On each side of a robot's camera head hangs a sealed pod, one with a camera, one with a lamp. This part is the pod's body; it joins the pod to the tilt shaft.

From the pod's axis and mid-length:
- End pieces close it at 70 mm front and rear. Their spigots are 85.9 mm across, each with an O-ring, and six M3 screws lie on a 96 mm circle.
- The tilt shaft ends in a flat flange of 42 mm, its face 48 mm from the axis. It has a 16 mm spigot, 3 mm long, through which the leads come, and four M3 screws on a 32 mm circle.
- The head's housing stands 55 mm from the axis on that side.
- A sunshade needs four M3 threads, 30 degrees either side of the top, 40 mm ahead and behind.
- A hand may hang on the outer side with 100 N.
- Dust and cleaning spray stay out. 120 a year.

Everything screws into the wall, so it has to be thick. With an 86 mm bore for the end pieces and 105 mm outside, it is 9.5 mm. The M3 threads in the ends run nearly in mid-wall, with 3 mm of metal outside them. It also keeps 2.5 mm from the housing.

The outside diameter suits the flange too. A flat milled 48 mm from the axis cuts a pad 42.5 mm wide, just enough for the 42 mm flange, and 5 mm of wall is left at its middle. At the four screws it is about 6.5 mm. A hand's 100 N at the far side makes 10 N m and pulls the worst screw with some 140 N.

The sunshade's threads are blind, 5 mm deep, so they open no way for water. The flange's four do run through into the bore, so their screws go in with thread locker, and the flange is bedded on liquid gasket, which seals round the spigot.

I turn it from 6061 tube, with a 0.8 mm chamfer at each end of the bore so the O-rings slide in uncut. The pad is then milled, the holes are drilled in a jig, and powder coat follows, with bore, pad and threads masked.

The part in CadQuery (millimetres):

```python
"""Pod tube. Its axis is z, with the mid-length at z = 0; +y is the pod's top, and +x points to the tilt shaft's flange."""

import math
import cadquery as cq

POD_D = 105
POD_BORE = 86
POD_HALF = 70
POD_FLAT = 48
POD_SCREW_R = 48
SHADE_SCREW = 40
SHADE_SPREAD = 30
TRUNNION_SCREW_R = 16


def sin(a):
    return math.sin(math.radians(a))


def cos(a):
    return math.cos(math.radians(a))


def grid(x, y):
    return [(u, v) for u in (-x, x) for v in (-y, y)]


POD_PAD = 25
SHADE_FIX = [(90 + a, z) for a, z in grid(SHADE_SPREAD, SHADE_SCREW)]  # angle and place along the pod; blind holes

pod = (
    cq.Workplane("XY", origin=(0, 0, -POD_HALF))
    .circle(POD_D / 2)
    .circle(POD_BORE / 2)
    .extrude(2 * POD_HALF)
    .faces("|Z")
    .edges(cq.selectors.RadiusNthSelector(0))
    .chamfer(0.8)
)

flat = (
    cq.Workplane("XY", origin=(POD_FLAT, 0, 0))
    .box(POD_D - POD_FLAT, 2 * POD_D, 2 * POD_PAD, centered=(False, True, True))
)
shaft_hole = cq.Workplane("YZ").circle(16 / 2).extrude(POD_D)
trunnion_screws = (
    cq.Workplane("YZ", origin=(30, 0, 0))
    .polarArray(TRUNNION_SCREW_R, 45, 360, 4)
    .circle(3 / 2)
    .extrude(30)
)
pod = pod.cut(flat).cut(shaft_hole).cut(trunnion_screws)

for z in (POD_HALF - 9, -POD_HALF):
    pod = pod.cut(
        cq.Workplane("XY", origin=(0, 0, z))
        .polarArray(POD_SCREW_R, 30, 360, 6)
        .circle(3 / 2)
        .extrude(9)
    )

for a, z in SHADE_FIX:
    radial = cq.Plane(origin=(0, 0, z), xDir=(0, 0, 1), normal=(cos(a), sin(a), 0))
    pod = pod.cut(cq.Workplane(radial).workplane(offset=POD_D / 2 - 5).circle(3 / 2).extrude(6))

result = pod
```
